At each end of a hoist's cable track, a bracket must hold the fixed end clamp of the hanging flat cables. The clamp's flat top, 76 mm wide across the track, has two M6 threads 48 mm apart, centred under the track's centreline. The end mast's vertical face is 100 mm to one side of that line; it is 60 mm wide along the track, 48 mm of it flat between rounded corners. Directly above, two M6 screws hold the track, 40 mm apart along it, and their heads, 10.5 mm across, must go in from below with the bracket in place. Allow 100 N for cable weight and drag, in corrosive steam; 80 a year are needed.

A flat, level plate welded to the mast by one end does this without a fold. It is 140 mm long: 100 mm from the mast to the track's line, and 40 mm beyond, so that it covers the clamp's whole top. It is 80 mm wide and 6 mm thick, but only the 48 mm flat of the mast's face holds it: 100 N at 100 mm gives 10 N m, or about 35 MPa in the plate beside the weld, against a yield of about 210 MPa.

Two 6.6 mm holes, 24 mm either side of the track's line, take the clamp's screws from above.

Between them runs a slot along the track, 13.5 mm wide with its end centres 40 mm apart. The track's screws and their key pass up through it, so the plate can be welded on before the track is hung.

It is laser cut from stainless 304 and painted after welding.

The part in FreeCAD (millimetres):

```python
"""Saddle plate."""

import FreeCAD as App
import Part
from FreeCAD import Vector

PLATE_T = 6
CLEAR = {4: 4.5, 5: 5.5, 6: 6.6, 8: 9, 10: 11, 12: 13.5, 16: 17.5, 18: 18.5, 20: 20.5, 22: 22.5}
FRAME_TUBE = (50, 60)
TAPPED_HOLE = 20
TRACK_X = -1000
MAST_X = -1125
SADDLE_HOLE = 24
SADDLE_PLATE = (40, 80)  # overhang past the track, and width
BOTH = (1, -1)


def slot(separation, width):
    h, r = separation / 2, width / 2
    a, b = Vector(r, -h, 0), Vector(r, h, 0)
    c, d = Vector(-r, h, 0), Vector(-r, -h, 0)
    wire = Part.Wire([
        Part.LineSegment(a, b).toShape(),
        Part.Arc(b, Vector(0, h + r, 0), c).toShape(),
        Part.LineSegment(c, d).toShape(),
        Part.Arc(d, Vector(0, -h - r, 0), a).toShape(),
    ])
    return Part.Face(wire).extrude(Vector(0, 0, PLATE_T))


def saddle_carrier(*saddles, access=0):
    past, width = SADDLE_PLATE
    length = past + TRACK_X - MAST_X - FRAME_TUBE[0] / 2
    plate = Part.makeBox(length, width + saddles[-1], PLATE_T, Vector(-past, -width / 2, 0))
    corners = [e for e in plate.Edges if abs(e.CenterOfMass.z - PLATE_T / 2) < 1e-6]
    plate = plate.makeFillet(2, corners)
    cuts = [Part.makeCylinder(CLEAR[6] / 2, PLATE_T, Vector(s * SADDLE_HOLE, y, 0))
            for s in BOTH for y in saddles]
    if access:
        cuts.append(slot(2 * TAPPED_HOLE, access))
    return plate.cut(cuts)


result = saddle_carrier(0, access=CLEAR[12])
Part.show(result)
```
